Hose tees of cast polyurethane divide the slurry in a blasting cabinet. Each needs a threaded end that a fitter can tighten without twisting the polyurethane. That end is your part.

It screws into a steel socket in the chamber's wall. The socket is 42 mm long, tapped G1 (ISO 228) right through, and takes a second fitting from the other side. Heights count from the socket's face.

The polyurethane is cast round the part's far end. There it is 44 mm across, and its passage is 25 mm. The tee's side passages begin at height 43.5, and the part must end below them.

Water with up to 15% of glass beads flows through at 3.5 bar. The pressure tries to push the polyurethane off, and the joint should hold even if the bond fails. Two per cabinet, so 100 a year.

This is a turned part with a spanner grip, so I start from 40 mm hexagon bar in stainless 304. The hexagon stays 16 mm thick between thread and polyurethane. The spanner's torque thus goes straight into the thread.

The spanner sets that thickness. The socket's face, at least 48 mm across, and the 44 mm polyurethane both stand out past the flats, so a spanner has only the hexagon's own thickness to go in. An ordinary 40 mm open spanner is about 14 mm thick. A 10 mm hexagon would be 4 mm too thin for it; 16 mm (`TEE_COLLAR`) leaves it 2 mm of play.

The G1 thread is 18 mm long. Two such fittings use 36 of the socket's 42 mm and don't meet. A 3 mm relief under the hexagon lets its face seat on the socket.

Above the hexagon a plain root, 33 mm across and 18 long, is cast in. It ends at 34 mm, 9.5 mm below the side passages. Four 6 mm cross holes let the polyurethane run through the wall and lock. At 3.5 bar the push over the root's section is 0.35 MPa x 868 mm² = 304 N. On the four plugs' 113 mm² that is 2.7 MPa, with no help from the bond.

The bore is 25 mm throughout, so the beads meet no step at the joint.

The part in CadQuery (millimetres):

```python
"""Tee nipple. G1 below z = 0, and a hexagon for the spanner; its cross-drilled root is cast into the tee."""

import cadquery as cq

G1 = 33.249
G1_RELIEF = 1.6
TEE_BORE = 25
TEE_THREAD = 18
TEE_ROOT = 18
TEE_HEX, TEE_COLLAR, TEE_KEY = 40, 16, 6  # the nipple's hexagon, thick enough for an open spanner, and the cross holes that key its root into the polyurethane
TEE_KEY_Z = TEE_COLLAR + TEE_ROOT - TEE_KEY
RELIEF_W = 3


def cross_hole(plane):
    """A drill through the root, square to the plane."""
    return cq.Workplane(plane, origin=(0, 0, TEE_KEY_Z)).circle(TEE_KEY / 2).extrude(TEE_HEX, both=True)


crest, root, top = G1 / 2, G1 / 2 - G1_RELIEF, TEE_COLLAR + TEE_ROOT
body = (
    cq.Workplane("XZ")
    .polyline([
        (0, -TEE_THREAD),
        (root, -TEE_THREAD),
        (crest, crest - root - TEE_THREAD),
        (crest, -RELIEF_W),
        (root, -RELIEF_W),
        (root, 0),
        (crest, 0),
        (crest, top),
        (0, top),
    ])
    .close()
    .revolve(360, (0, 0, 0), (0, 1, 0))
)
hexagon = (
    cq.Workplane("XY")
    .polygon(6, TEE_HEX, circumscribed=True)
    .extrude(TEE_COLLAR)
    .rotate((0, 0, 0), (0, 0, 1), 30)
)
bore = cq.Workplane("XY", origin=(0, 0, -TEE_THREAD - 1)).circle(TEE_BORE / 2).extrude(TEE_THREAD + top + 2)

result = body.union(hexagon).cut(bore).cut(cross_hole("YZ")).cut(cross_hole("XZ"))
```
